Two 22 mm ball bearings hold the screw of an electric cylinder in an aluminium end plate, and this part keeps their outer rings down. The datum is the plate's rear face. The last ring lies 1 mm below it, in a 22 mm bore, and can lie 0.24 mm deeper with narrow bearings; its face runs from 17.5 to 22 mm diameter.

Four M3 threads stand in the plate on a 28 mm circle. A lock nut 16 mm across its corners turns on the axis from 3 mm above the face. A 35 mm bore surrounds everything, and a coupling begins 10 mm above the face. The screw pushes outward with up to 1,000 N. It is dry inside. The year's need is 1,000.

The clamp force has to land on the rings, not on the plate. A nose 1.7 mm long therefore reaches down to the ring and holds the flange 0.7 mm off the plate. With the narrowest bearings about 0.46 mm of that gap remains.

The nose is 21.9 mm outside, to enter the bearing bore, and 17.5 mm inside, so it touches the outer ring only and clears the turning nut by 0.75 mm. The flange is 34 mm across and 3.5 thick. Tightened to about 1.5 kN each, the four screws outdo the 1,000 N and bend the flange at the nose's edge to 6,000 x 3.05 / 140 = 130 MPa, which C45 bears.

It is a round part with one stepped section, so it is turned from bar; the four 3.4 mm holes are drilled in a jig. Blackening is enough in a dry housing.

CAD program (CadQuery, mm):

```python
"""Bearing retainer. z = 0 is the flange's inner face; the nose bears on the outer ring, and the flange stays clear of the plate with the narrowest rings."""

import cadquery as cq

EDGE = 0.4  # edge break
CLEARANCE = {2: 2.4, 3: 3.4, 4: 4.5}
BEARING_D = 22
RETAINER_D, RETAINER_T, RETAINER_BORE, RETAINER_NOSE, RETAINER_PCD = 34, 3.5, 17.5, 1.7, 28

retainer = (
    cq.Workplane("XY")
    .circle(RETAINER_D / 2)
    .extrude(RETAINER_T)
    .edges("%CIRCLE")
    .chamfer(EDGE)
    .faces("<Z")
    .workplane()
    .circle((BEARING_D - 0.1) / 2)
    .extrude(RETAINER_NOSE)
    .faces("<Z")
    .edges()
    .chamfer(EDGE)
    .faces(">Z")
    .workplane()
    .hole(RETAINER_BORE)
    .faces(">Z")
    .workplane(origin=(0, 0, RETAINER_T))
    .polarArray(RETAINER_PCD / 2, 45, 360, 4)
    .hole(CLEARANCE[3])
)

result = retainer
```
